A moulded bar that turns 7 degrees to trip a circuit breaker needs a hard edge, on which the tail of a steel lever rests until the bar moves. With the bar's axis as datum, the part lies on a flat seat 1 mm below it and is held by two 3 mm rivets, 12 mm apart and 19 mm behind the axis; the tail, 3 mm thick, comes from above, ends 0.2 mm above the axis, and presses backward with up to 55 N at 9 mm behind it. Release must come well within the bar's turn but not from vibration, the edge slides under load at each trip, and 2,000 are needed a year.

The bar's plastic would wear under a sliding steel tail, so the edge is a separate steel plate. It is a flat blank, 22 x 16 mm when finished, punched with both rivet holes in one stroke.

Thickness sets the latch. From the seat 1 mm below the axis, 2 mm of steel reaches 1 mm above it and gives the tail 0.8 mm to rest on. A 1.5 mm plate would leave only 0.3. At 9 mm from the axis, 0.8 mm is gone after 5 degrees of the bar's 7.

The tail's force passes less than 1 mm from the axis, on the releasing side, so the bar never has to lift it. Mostly it overcomes friction: at 0.2 that is 55 x 0.2 x 9 = 99 N mm.

I use C45 hardened to 52 HRC. The edge stands 10 mm ahead of the rivets and is ground after hardening, since its height and smoothness decide the tripping force. The blank is therefore punched 0.3 mm over size at that edge; the model shows it ground.

The model, in CadQuery:

```python
"""Trip catch. Its ground edge bears the lever's tail just above the level of the trip bar's axis, so that the bar need not lift it.

The origin is midway between the rivets on the upper face, 19 behind the axis and 1 above it. Y points forward, Z down to the seat.
"""

import cadquery as cq

SHEET = 2
SMALL_RIVET_HOLE = 3.1
RIVET_PAIR = 12
ARMATURE_RIVET = -19
CATCH, CATCH_R = (22, 16), 9  # its edge lies this far behind the trip bar's axis


def pair(apart, y):
    return [(-apart / 2, y), (apart / 2, y)]


width, height = CATCH
edge = -CATCH_R - ARMATURE_RIVET
catch = (
    cq.Workplane("XY")
    .center(0, edge - height / 2)
    .rect(width, height)
    .extrude(SHEET)
    .edges("|Z")
    .fillet(1)
    .faces(">Z")
    .workplane(origin=(0, 0, 0))
    .pushPoints(pair(RIVET_PAIR, 0))
    .hole(SMALL_RIVET_HOLE)
)

result = catch
```
